Design the round ear of a toy robot's head; 800,000 are needed a year.

The head is two shells that meet in an upright plane through the ear's axis. Measured inward from the flat outer face of the side wall:
- The wall is 1.5 mm thick, with a 10.2 mm hole that the seam cuts in half. Above the hole it curves inward, and there its inner face lies up to 1.8 mm deep.
- Behind the wall, a space 13.4 mm across is free for at least 8 mm.
- Outside, the ear must hide the hole and a flat patch about 12.5 mm across, centred 1.7 mm below the hole's axis.
- Children will pull at it: it must hold 70 N outward.
- No loose part may result from a fall on a hard floor.
- It is seen from all sides and needs no particular angle about its axis.

Because the hole is split by the seam, the ear can be caught as the shells close, with no screw or glue. A 10 mm neck passes the wall, and a 13 mm flange sits behind it. The groove between cap and flange is 2.0 mm wide and the wall reaches at most 1.8 mm in, so the shells close without pinching. Below the hole, where the wall ends at 1.5 mm, the play is 0.5 mm.

The flange laps the hole by 1.4 mm all round. At 70 N the hollow neck carries 70 / 36 = 1.9 MPa, little for ABS.

It is injection moulded. The groove is an undercut, so two slides form it. A core from behind hollows the neck to a wall of 1.3 to 1.5 mm and leaves 1.7 mm under the face. The ring outside the neck stays solid and over 3 mm thick, so packing pressure has to keep sink off the visible side. The 18 mm diameter covers the patch, whose lowest point lies about 8 mm from the axis.

The model, in build123d:

```python
"""Ear cap. Its axis is z, which points outward; z = 0 is the back of the cap, 0.1 mm off the wall's flat outer face.

EAR_X and EAR_SEAT_X are measured from the middle of the head, to the back of the cap and to the deepest part of the wall's inner face.
"""

from build123d import *

WALL = 1.5
THIN = 1.3
RIB = 1.1
PLAY = 0.1
EAR_D = 18
EAR_X = 23.8
EAR_HIGH = 4.5
EAR_NECK_D, EAR_FLANGE_D, EAR_SEAT_X = 10, 13, 21.9


def outline(corners, grow=0.0):
    """A face through corners (x, y, radius)."""
    with BuildSketch() as sketch:
        turning = sum(a[0] * b[1] - a[1] * b[0] for a, b in zip(corners, corners[1:] + corners[:1]))
        Polygon(*[c[:2] for c in (corners if turning > 0 else corners[::-1])], align=None)
        for x, y, radius in corners:
            if radius:
                fillet(sketch.vertices().sort_by_distance((x, y, 0))[0], radius)
        if grow:
            offset(amount=grow)
    return sketch.sketch


seat = EAR_SEAT_X - PLAY - EAR_X
with BuildPart() as part:
    with BuildSketch(Plane.XZ):
        add(outline([(0, EAR_HIGH, 0), (3.6, EAR_HIGH, 0), (3.8, EAR_HIGH - 0.25, 0), (4.2, EAR_HIGH - 0.25, 0), (4.4, EAR_HIGH - 0.05, 0),
                     (5.8, EAR_HIGH - 0.2, 0.4), (6.2, EAR_HIGH - 0.9, 0), (EAR_D / 2 - 0.8, EAR_HIGH - 1.3, 1), (EAR_D / 2 - 0.03, 1, 0), (EAR_D / 2, 0, 0),
                     (EAR_NECK_D / 2, 0, 0), (EAR_NECK_D / 2, seat, 0), (EAR_FLANGE_D / 2, seat, 0), (EAR_FLANGE_D / 2 - 0.2, seat - RIB, 0),
                     (EAR_NECK_D / 2 - THIN, seat - RIB, 0), (EAR_NECK_D / 2 - WALL, EAR_HIGH - 1.7, 0.5), (0, EAR_HIGH - 1.7, 0)]))
    revolve(axis=Axis.Z)

result = part.part
```
